At the rear of a robot's forearm two belts drive two concentric shafts, and a third motor drives the innermost. This part encloses the belts and carries all three motors, 11 kg each.

Datum: the shaft axis on the forearm's rear face.

- Belt motors: 144.4 mm from the axis, 72° apart, each on a plate that slides 4 mm either way.
- Motor pulleys: 106 mm across, entering from behind. Shaft pulleys: 131 mm across.
- Belts: 15 mm wide, 18 to 33 and 37 to 52 mm behind the face.
- Motor plates, and the third motor's spacer, stand 85 mm behind the face.
- The spacer holds a shaft bearing, centres on 110 mm and has four M8 on 130.
- Belts must be hooked on with the case fitted.
- Peak belt pull about 380 N; splashing slurry.
- 60 a year.

The case and its motors ride on a moving arm, so weight counts, and the belt pull is small. I sand-cast the case in A356 and heat-treat it; at this volume a die would not pay.

Its outline wraps the three wheels like a string. The room is open toward the forearm, 60 mm deep, with a 25 mm floor that takes the motors' threads. The wall is 17 mm, because seven M6 screws run through it lengthwise with their heads sunk in it.

The motor openings are 116 mm: a 106 mm pulley that slides 4 mm each way needs 114. The middle is bored to 110 to centre the spacer. Two 6 mm pin holes in the front face line that bore up with the shafts, since clearance holes alone would not.

A window of 44 x 130 mm between the two belt motors shows both belts, so they can be hooked on. Both faces, the bores and the window's seat are milled.

The model, in build123d:

```python
"""Belt case."""

import math
from typing import NamedTuple
from build123d import *

PITCH = {3: 0.5, 4: 0.7, 5: 0.8, 6: 1, 8: 1.25, 10: 1.5, 12: 1.75, 16: 2, 20: 2.5, 24: 3}
CLEARANCE = {3: 3.4, 4: 4.5, 5: 5.5, 6: 6.6, 8: 9, 10: 11, 12: 13.5, 16: 17.5, 20: 22, 24: 25}
COUNTERBORE = {4: 8, 5: 10, 6: 11, 8: 15, 10: 18, 12: 20, 16: 26}
WASHER = {12: (24, 13, 2.5), 16: (30, 17, 3)}  # ISO 7089, of 300 HV: outside, bore, thick
DRILL_POINT = 140
STOCK = 3  # on the machined faces of castings
Z_TO_X = Rot(0, 90, 0)
FLIP = Rot(180, 0, 0)


class Holes(NamedTuple):
    """Like holes. thread: its depth, in a hole drilled to depth; sink: the depth of a counterbore sink_d across."""
    places: list
    d: float
    depth: float
    thread: float = 0
    sink: float = 0
    sink_d: float = 0
    blind: bool = False
    reamed: bool = False
    point: float = DRILL_POINT


class Seat(NamedTuple):
    """A round face or bore, machined depth deep down to its place; inside inner there is no metal. fit: its wall locates. spigot: what stays standing."""
    place: Location
    d: float
    depth: float
    inner: float = 0
    fit: bool = False
    spigot: float = 0


def tapped(places, size, depth):
    return Holes(places, size, depth + 3 * PITCH[size], depth, blind=True)


class Bolts(NamedTuple):
    """A screwed joint. Its places lie on the outer face of the clamped piece, which is thick there; the heads sink into it."""
    places: list
    size: int
    length: float
    thick: float
    sink: float = 0
    standard: str = "ISO4762"
    washer: bool = False

    @property
    def under(self):
        """How far the heads' faces lie under the places."""
        return self.sink - (WASHER[self.size][2] if self.washer else 0)

    def moved(self, by):
        return self._replace(places=[by * p for p in self.places])

    def heads(self, *frames):
        return [f * p * Pos(0, 0, -self.under) for f in frames for p in self.places]

    def clear(self, skin=0):
        """skin: what stands over the face, round a counterbore."""
        wide = WASHER[self.size][0] + 2 if self.washer else COUNTERBORE[self.size] if self.sink else 0
        return Holes([p * Pos(0, 0, skin) for p in self.places], CLEARANCE[self.size], self.thick + skin, sink=self.sink + skin, sink_d=wide)

    def tapped(self, through=0):
        mouths = [p * Pos(0, 0, -self.thick) for p in self.places]
        if through:
            return Holes(mouths, self.size, through, through)
        return tapped(mouths, self.size, math.ceil(self.length + self.under - self.thick + 2 * PITCH[self.size]))

    def bought(self):
        return {"bought": f"{self.standard} M{self.size}x{self.length}"}


def ring_of(pcd, angles, z=0):
    """Places on a pitch circle about z: so many evenly, or at these angles."""
    angles = [360 * (k + 0.5) / angles for k in range(angles)] if isinstance(angles, int) else angles
    return [Rot(0, 0, a) * Pos(pcd / 2, 0, z) for a in angles]


def corners(x, y, z=0):
    return [Pos(i * x, j * y, z) for i, j in ((1, 1), (-1, 1), (-1, -1), (1, -1))]


def polar(r, angle):
    return r * math.cos(math.radians(angle)), r * math.sin(math.radians(angle))


def half_section(profile):
    """The face with these corners (radius, height); a third number rounds its corner."""
    corner, edges = [Vector(p[0], 0, p[1]) for p in profile], []
    for k, p in enumerate(profile):
        come, go = (corner[k] - corner[k - 1]).normalized(), (corner[(k + 1) % len(corner)] - corner[k]).normalized()
        back = p[2] * math.tan(math.radians(come.get_angle(go)) / 2) if len(p) > 2 else 0
        edges.append((corner[k] - come * back, come, corner[k] + go * back))
    arcs = [Edge.make_tangent_arc(a, w, b) for a, w, b in edges if a != b]
    return Face(Wire(arcs + [Edge.make_line(edges[k - 1][2], edges[k][0]) for k in range(len(edges))]))


def lathe(profile, place=Location()):
    """The solid of that outline about the z of a place."""
    return Solid.revolve(half_section(profile), 360, Axis.Z).moved(place)


def sleeve(outer, inner, low, high):
    return [(inner / 2, low), (outer / 2, low), (outer / 2, high), (inner / 2, high)]


def drill(*sets):
    """Cuts these holes in the piece that is being built."""
    tools = []
    for h in sets:
        core = (h.d - PITCH[h.d] if h.thread and h.blind else h.d) / 2
        mouth = [(h.sink_d / 2, 1), (h.sink_d / 2, -h.sink), (h.d / 2, -h.sink)] if h.sink else [(h.d / 2, 1)]
        step = [(h.d / 2, -h.thread), (core, -h.thread)] if h.thread and h.blind else []
        tip = core / math.tan(math.radians(h.point / 2))
        end = [(core, -h.depth), (0, -h.depth - tip)] if h.blind else [(core, -h.depth - 1), (0, -h.depth - 1)]
        tool = lathe([(0, 1), *mouth, *step, *end])
        tools += [tool.moved(p) for p in h.places]
    if tools:
        add(tools, mode=Mode.SUBTRACT, clean=False)


def machine(*seats):
    """Cuts these faces and bores in the piece that is being built."""
    add([lathe(sleeve(s.d, s.spigot, 0, s.depth), s.place) for s in seats], mode=Mode.SUBTRACT, clean=False)


def way(frame, x, y, z):
    return [round(v, 7) for v in ((frame * Pos(x, y, z)).position - frame.position).normalized()]


def belt_outline(*wheels):
    """The face that a string round these circles (x, y, radius), listed anticlockwise, encloses."""
    normals = []
    for (x0, y0, r0), (x1, y1, r1) in zip(wheels, wheels[1:] + wheels[:1]):
        normals.append(math.degrees(math.atan2(y1 - y0, x1 - x0) - math.acos((r0 - r1) / math.hypot(x1 - x0, y1 - y0))))
    edges = []
    for k, (x, y, r) in enumerate(wheels):
        start, end, (nx, ny, nr) = normals[k - 1], normals[k], wheels[(k + 1) % len(wheels)]
        arc = [Vector(x, y) + Vector(*polar(r, a)) for a in (start, start + (end - start) % 360 / 2, end)]
        edges += [Edge.make_three_point_arc(*arc), Edge.make_line(arc[2], Vector(nx, ny) + Vector(*polar(nr, end)))]
    return Face(Wire(edges))


def drafted(wheels, low, high, place=Location(), draft=2):
    """belt_outline from height low to high, narrowing by the draft on the way."""
    less = abs(high - low) * math.tan(math.radians(draft))
    ends = [belt_outline(*[(x, y, r - d) for x, y, r in wheels]).outer_wire().moved(Pos(0, 0, z)) for z, d in ((low, 0), (high, less))]
    return Solid.make_loft(ends, ruled=True).moved(place)


def rounded_box(width, depth, radius, x=0, y=0):
    return [(x + i * (width / 2 - radius), y + j * (depth / 2 - radius), radius) for i, j in ((1, 1), (-1, 1), (-1, -1), (1, -1))]


class Key(NamedTuple):
    """A parallel key after DIN 6885 (in hollow shafts its low form), on +x of its shaft: sunk deep into it, with 0.2 over its back."""
    shaft: float
    width: float
    height: float
    sunk: float
    length: float

    @property
    def floor(self):
        return self.shaft / 2 - self.sunk

    @property
    def roof(self):
        return self.floor + self.height + 0.2

    def solid(self, middle=0):
        ends = (self.length - self.width) / 2
        shape = belt_outline((ends, 0, self.width / 2), (-ends, 0, self.width / 2))
        return Solid.extrude(shape, (0, 0, self.height)).moved(Pos(self.floor, 0, middle) * Z_TO_X)

    def keyway(self, low, high):
        return Solid.make_box(self.roof, self.width, high - low, Plane((0, -self.width / 2, low)))

    def bought(self):
        return {"bought": f"parallel key DIN 6885 {self.width} x {self.height} x {self.length}", "material": "steel C45", "finish": "steel"}


class Motor(NamedTuple):
    square: float
    length: float
    flange: float
    pilot: float
    pcd: float
    screw: int
    screw_length: float
    shaft_length: float
    key: Key
    stator: float
    rotor: float
    bearing: float

    def bolts(self, place=Location(), extra=0):
        return Bolts([place * p * FLIP for p in ring_of(self.pcd, 4, -self.flange)], self.screw, self.screw_length + extra, self.flange + extra)

    def plug(self, side):
        """The mouth of the power plug (side 1) or the resolver plug (-1), looking out along +x."""
        return (self.square / 2 + 26, side * self.square / 7, 0.17 * self.length - self.length)


WRIST_MOTOR = Motor(126, 210, 12, 110, 130, 8, 20, 50, Key(24, 8, 7, 4, 36), 102, 60, 52)
PIN_ROOM = 0.4  # over the head of a locating pin that is shut in
BELT_CENTRES = 144.4
WRIST_MOTOR_ANGLES = {"A4": 72, "A5": 0}  # from below toward the left
CASE_DEEP = 85
CASE_FLOOR = 25
CASE_WALL = 17
SPACER_LONG = 75
CASE_WHEELS = [(0, 0, 78), *[(*polar(BELT_CENTRES, WRIST_MOTOR_ANGLES[a]), 68) for a in ("A5", "A4")]]
CASE_OUTLINE = [(x, y, r + CASE_WALL) for x, y, r in CASE_WHEELS]
CASE_LUGS = [(x + dx, y + dy) for (x, y, r), angles in zip(CASE_WHEELS, ((155, 210, 265), (-50, 25), (47, 122))) for dx, dy in (polar(r + 7, a) for a in angles)]
CASE_SCREWS = Bolts([Pos(x, y, -CASE_DEEP) * FLIP for x, y in CASE_LUGS], 6, 90, CASE_DEEP, 7)
CASE_DOWELS, CASE_DOWEL = [Pos(*polar(86, 182)), Pos(BELT_CENTRES, 0) * Pos(*polar(76, -12))], (6, 16)  # a round and a diamond pin line up the bearings of the outer and the middle shaft
MOTOR_PLATE = 10
MOTOR_PLATES = {a: Rot(0, 0, angle) * Pos(BELT_CENTRES, 0, -CASE_DEEP - MOTOR_PLATE) for a, angle in WRIST_MOTOR_ANGLES.items()}
PLATE_SCREWS = Bolts([p * FLIP for p in corners(14, 72)], 8, 25, MOTOR_PLATE)
WRIST_MOTORS = {"A4": MOTOR_PLATES["A4"] * Rot(0, 0, -90), "A5": MOTOR_PLATES["A5"], "A6": Pos(0, 0, -CASE_DEEP - SPACER_LONG)}  # all plugs look down
SPACER_SCREWS = WRIST_MOTOR.bolts(extra=SPACER_LONG)._replace(length=100)
WINDOW_ANGLE, WINDOW_SIZE, WINDOW_COVER = WRIST_MOTOR_ANGLES["A4"] / 2, (44, 130), (74, 160, 3)  # in the wall between the two motors
WINDOW = Rot(0, 0, WINDOW_ANGLE) * Pos(polar(BELT_CENTRES, WINDOW_ANGLE)[0] + CASE_OUTLINE[1][2] - 3.5, 0, -39) * Z_TO_X
WINDOW_SCREWS = Bolts(corners(30, 72, WINDOW_COVER[2]), 5, 10, WINDOW_COVER[2])


def joined(first, *others):
    for other in others:
        first = first.fuse(other)
    return first


def dowel_holes(places, dowel, more=0):
    """For one half of each dowel, which is thus shut in."""
    return Holes(places, dowel[0], dowel[1] / 2 + more, blind=True, reamed=True)


def belt_case_skin():
    return drafted(CASE_OUTLINE, STOCK, -CASE_DEEP - STOCK, draft=1)


def belt_case_room():
    return joined(drafted(CASE_WHEELS, STOCK, CASE_FLOOR - CASE_DEEP, draft=1.5), drafted(CASE_WHEELS, STOCK, 40))


def window_outline():
    return belt_outline(*rounded_box(*WINDOW_SIZE, 12))


PULLEY_WAY = 116  # lets a motor's pulley through, wherever its plate stands
CASE_SEATS = [Seat(Pos(60, 50, 0), 440, STOCK + 1), Seat(Pos(60, 50, -CASE_DEEP) * FLIP, 440, STOCK + 1), Seat(WINDOW, 260, STOCK + 2),
              *[Seat(p * Pos(0, 0, MOTOR_PLATE + CASE_FLOOR + 1) * FLIP, PULLEY_WAY, CASE_FLOOR + 1) for p in MOTOR_PLATES.values()],
              Seat(Pos(0, 0, CASE_FLOOR + 1 - CASE_DEEP) * FLIP, WRIST_MOTOR.pilot, CASE_FLOOR + 1, 0, True)]
CASE_HOLES = [CASE_SCREWS.clear(), SPACER_SCREWS.moved(WRIST_MOTORS["A6"]).tapped(), *[PLATE_SCREWS.moved(p).tapped() for p in MOTOR_PLATES.values()], WINDOW_SCREWS.moved(WINDOW).tapped(),
              dowel_holes(CASE_DOWELS, CASE_DOWEL, PIN_ROOM)]

with BuildPart() as case:
    add(belt_case_skin())
    add(belt_case_room(), mode=Mode.SUBTRACT)
    machine(*CASE_SEATS)
    extrude(window_outline().moved(WINDOW), -CASE_WALL - 2, dir=way(WINDOW, 0, 0, 1), mode=Mode.SUBTRACT)
    drill(*CASE_HOLES)

result = case.part
```
